We need the piece that closes the front battery bay of a power wheelchair and carries the main fuse and the front cover. Datum: floor under the drive axle, x forward, y left, z up.

- Chassis floor: underside at z 80, M5 threads at x 76, y ±50.
- Deck: top at z 305, M5 nuts at x 30, y ±132.
- Battery, 19 kg: its body ends at x 84. It is held through 9 mm rubber pads, slightly squeezed. Its leads rise at x 67, y ±100 and arch back just below the deck's top, up to z 300.
- Front cover: its flat inner face lies at x 95, and M5 knobs hold it at y ±95, z 262.
- Fuse: 10 mm threaded neck at y -40, z 288, reset from the front.

A kerb throws the battery forward with 470 N. The piece comes off whenever the battery is changed. Road splash reaches it. 3,000 a year.

The bracket has to tie floor to deck, stop a battery and present a flat face to the cover. One folded strip does all three: 3 mm S235, laser-cut, bent twice at 3 mm inside radius and zinc plated against splash.

The upright stands at x 92 to 95. That leaves 8 mm to the battery for 9 mm pads. It spans 225 mm and is 140 wide at the bottom. Even with the whole 470 N midway, 470 x 225 / 4 = 26 N m on 210 mm³ gives 126 MPa, against a yield of 235.

Higher up it widens to 240 for the knobs, which get self-clinching M5 nuts, because 3 mm is thin for a thread that is used often. The foot goes under the floor on two screws, and the top tab over the deck on the studs of two standoffs. A window in the tab, 212 wide, leaves two ears and keeps the tab clear of the battery's leads. The fuse's hole is 10.4.

The model, in CadQuery:

```python
"""Fuse bracket."""

import cadquery as cq

CLEAR = {3: 3.4, 4: 4.5, 5: 5.5, 6: 6.6, 8: 9, 10: 11}
CLINCH = {5: (6.4, 8.7, 2), 6: (8.7, 11, 4)}  # self-clinching nuts: hole, body, height
TUB_T = 3
TUB_Y = 140
TUB_FLOOR, TUB_TOP = 80, 302
DECK_Z = TUB_TOP + TUB_T
FOOT_SCREWS = [(76, -50), (76, 50)]  # hold this bracket to the floor
FUSE_T, FUSE_X, FUSE_AT, FUSE_NECK = 3, 95, (-40, 288), 10
GATE_FOOT_X, GATE_TAB_X = 66, 18
GATE_WINDOW = (62, 212, 20)  # length from x = 0, width, corner radius
GATE_FRONT = [(70, 60), (70, 200), (120, 246), (120, 320)]
FRONT_KNOBS = [(-95, 262), (95, 262)]
DECK_POSTS = [(30, -132), (30, 132)]


def make_fuse_bracket():
    """A gate between the deck and the floor: it closes the front battery's bay and carries the main fuse and the front cover"""
    neck = GATE_FRONT[-1][0]
    inner_x, bend_x = FUSE_X - FUSE_T, FUSE_X - 2 * FUSE_T
    bottom, top = TUB_FLOOR - FUSE_T, DECK_Z + FUSE_T
    low_bend, high_bend = TUB_FLOOR + FUSE_T, DECK_Z - FUSE_T

    # the bent sheet, its inside radius equal to its thickness
    sheet = (
        cq.Workplane("XZ")
        .moveTo(GATE_FOOT_X, bottom)
        .lineTo(bend_x, bottom)
        .tangentArcPoint((FUSE_X, low_bend), relative=False)
        .lineTo(FUSE_X, high_bend)
        .tangentArcPoint((bend_x, top), relative=False)
        .lineTo(GATE_TAB_X, top)
        .lineTo(GATE_TAB_X, DECK_Z)
        .lineTo(bend_x, DECK_Z)
        .tangentArcPoint((inner_x, high_bend), relative=False)
        .lineTo(inner_x, low_bend)
        .tangentArcPoint((bend_x, TUB_FLOOR), relative=False)
        .lineTo(GATE_FOOT_X, TUB_FLOOR)
        .close()
        .extrude(neck, both=True)
    )

    # the outline seen from the front
    outline = (
        cq.Workplane("YZ")
        .polyline(GATE_FRONT + [(-y, z) for y, z in reversed(GATE_FRONT)])
        .close()
        .extrude(FUSE_X)
    )
    outline = outline.edges("|X").edges(">>Z[-3]").fillet(30)
    outline = outline.edges("|X").edges(">>Z[-2]").fillet(12)

    # the tab on the deck
    deck = cq.Workplane("XY", origin=(0, 0, DECK_Z))
    half_tab = [(GATE_TAB_X, TUB_Y), (56, TUB_Y), (80, neck)]
    tab = (
        deck.polyline(half_tab + [(x, -y) for x, y in reversed(half_tab)])
        .close()
        .extrude(FUSE_T)
    )
    tab = tab.edges("|Z").edges("<X").fillet(6)
    tab = tab.edges("|Z").edges(">>X[-2]").fillet(12)

    # clear of the battery's leads
    length, width, radius = GATE_WINDOW
    window = (
        deck.center(length / 2, 0)
        .rect(length, width)
        .extrude(FUSE_T)
        .edges("|Z")
        .fillet(radius)
    )

    floor = cq.Workplane("XY", origin=(0, 0, TUB_FLOOR))
    face = cq.Workplane("YZ", origin=(FUSE_X, 0, 0))
    return (
        sheet.intersect(outline)
        .union(tab)
        .cut(window)
        .cut(deck.pushPoints(DECK_POSTS).circle(CLEAR[5] / 2).extrude(FUSE_T))
        .cut(floor.pushPoints(FOOT_SCREWS).circle(CLEAR[5] / 2).extrude(-FUSE_T))
        .cut(face.pushPoints(FRONT_KNOBS).circle(CLINCH[5][0] / 2).extrude(-FUSE_T))
        .cut(face.pushPoints([FUSE_AT]).circle((FUSE_NECK + 0.4) / 2).extrude(-FUSE_T))
    )


result = make_fuse_bracket()
```
